Wafers pass from a transfer chamber into a reactor through a flat tunnel. This piece ends the tunnel and seals it to a slit valve. All sizes are about the slit's middle.

- Valve: flat face 340 mm wide, reaching 63 mm up; slit 236 x 46 mm; M8 threads 9 mm deep, at ±111 mm across and ±50 mm up.
- Behind: a stainless 316L bellows is joined on gas-tight, 250 x 60 mm outside and 238 x 48 mm inside.
- The cabinet's wall is fitted last, over the piece, which passes through its opening of 344 x 130 mm.
- Inside: vacuum to 0.1 mbar or nitrogen, at most 70 mbar above the room. The bellows' tie rods bear the thrust of the vacuum.
- The slit must stay fully open.
- The joint is undone to change the valve.
- Quantity: 40 a year.

To weld to the bellows without a change of metal, the flange is 316L. The outline and slit are laser-cut from 12 mm plate; a mill then cuts the seal groove, which a laser can't, and drills the holes.

Outside it is 340 x 126 mm, which matches the valve's face and passes the wall opening with 2 mm all round. The opening repeats the 236 x 46 mm slit.

The joint gets opened, so it has an O-ring of 4 mm cord. Its groove is 3 mm deep, which squeezes the cord by a quarter, and leaves 9 mm of plate behind it. The groove lies between slit and screws, with an 8 mm land inside it and 9.5 mm to the holes. The screw holes therefore stay outside the vacuum and need no seals.

Four 9 mm holes take M8 x 20 screws, which reach 8 mm into the valve's 9 mm threads.

CAD program (CadQuery, mm):

```python
"""Tunnel flange."""

import cadquery as cq

CLEAR = {3: 3.4, 4: 4.5, 5: 5.5, 6: 6.6, 8: 9, 10: 11, 12: 13.5}  # clearance holes
SLIT_FLANGE = (340, 126)
SLIT = (236, 46)
SLIT_R = 3
VALVE_BOLTS = [(x, z) for x in (-111, 111) for z in (-50, 50)]
SLIT_SEAL = (256, 66)
CORD = 4
TUNNEL_FLANGE_T = 12


def pad(w, h, r, depth):
    """A rounded plate from z = 0 down to the given depth."""
    return cq.Workplane("XY").rect(w, h).extrude(-depth).edges("|Z").fillet(r)


def loop_groove(w, h):
    wide = 1.5 * CORD
    deep = 0.75 * CORD
    outer = pad(w + wide, h + wide, 16 + wide / 2, deep)
    inner = pad(w - CORD, h - CORD, 16 - CORD / 2, deep)
    return outer.cut(inner)


def make_tunnel_flange():
    return (
        pad(*SLIT_FLANGE, 6, TUNNEL_FLANGE_T)
        .cut(pad(*SLIT, SLIT_R, TUNNEL_FLANGE_T))
        .cut(loop_groove(*SLIT_SEAL))
        .faces(">Z")
        .workplane(origin=(0, 0, 0))
        .pushPoints(VALVE_BOLTS)
        .hole(CLEAR[8])
    )


result = make_tunnel_flange()
```
